On top of each rotor of a folding drone, one part keeps two pivoting blades on their posts. It is the rotor's visible face. Datum: rotor axis, z up from the posts' tops; mm.

- Posts: 4.2 across, at x ±5.75, with 2.2 mm holes.
- Blade roots, 7 across, turn on the posts and end 0.2 below them.
- Two M2 x 7 screws, heads 4 across and 1.6 high, go down through this part and the posts. The motor's thread starts 3.4 below the posts' tops; the screws need 2.5 of thread.
- The blades push up with 0.67 N in all at full thrust.
- The pouch leaves 7.7 mm above the posts.
- Outdoors, with crashes; 800,000 a year.

Screw length settles the height of the seat. A 7 mm screw with 2.5 mm in the thread leaves 4.5 mm above it; 3.4 mm of that is post and hub, so the heads must bear 1.1 mm above the posts.

The bar is 2.2 mm thick, with counterbores 4.3 mm across and 1.1 mm deep. The heads stand 0.5 mm proud. Each clamps the bar straight down on a post, so tightening does not bend it, and thrust adds only 0.34 N at each end.

In plan it is a rounded bar 18.7 x 7.2 mm, which covers both blade roots. I mould it in glass-filled nylon, which creeps little under a tight screw. The sides have 2° of draft and the top edge is rounded by 0.5 mm. A panel 6 x 4.6 mm, sunk 0.2 mm, marks the middle.

The part in CadQuery (millimetres):

```python
"""Hub bar."""

import cadquery as cq

DRAFT = 2  # degrees, on the bar's sides
PIVOT = 5.75
HUB_WIDTH = 7.2
BAR_THICK = 2.2
BAR_SINK = 1.1
BAR_PANEL = (6, 4.6, 0.2)

panel = cq.Sketch().rect(BAR_PANEL[0], BAR_PANEL[1]).vertices().fillet(0.8)

bar = (
    cq.Workplane("XY")
    .slot2D(2 * PIVOT + HUB_WIDTH, HUB_WIDTH)
    .extrude(BAR_THICK, taper=DRAFT)
    .faces(">Z")
    .edges()
    .fillet(0.5)
    .faces(">Z")
    .workplane(origin=(0, 0, BAR_THICK))
    .pushPoints([(-PIVOT, 0), (PIVOT, 0)])
    .cboreHole(2 * 1.1, 2 * 2.15, BAR_SINK)
    .faces(">Z")
    .workplane(origin=(0, 0, BAR_THICK))
    .placeSketch(panel)
    .cutBlind(-BAR_PANEL[2], taper=30)
)

result = bar
```
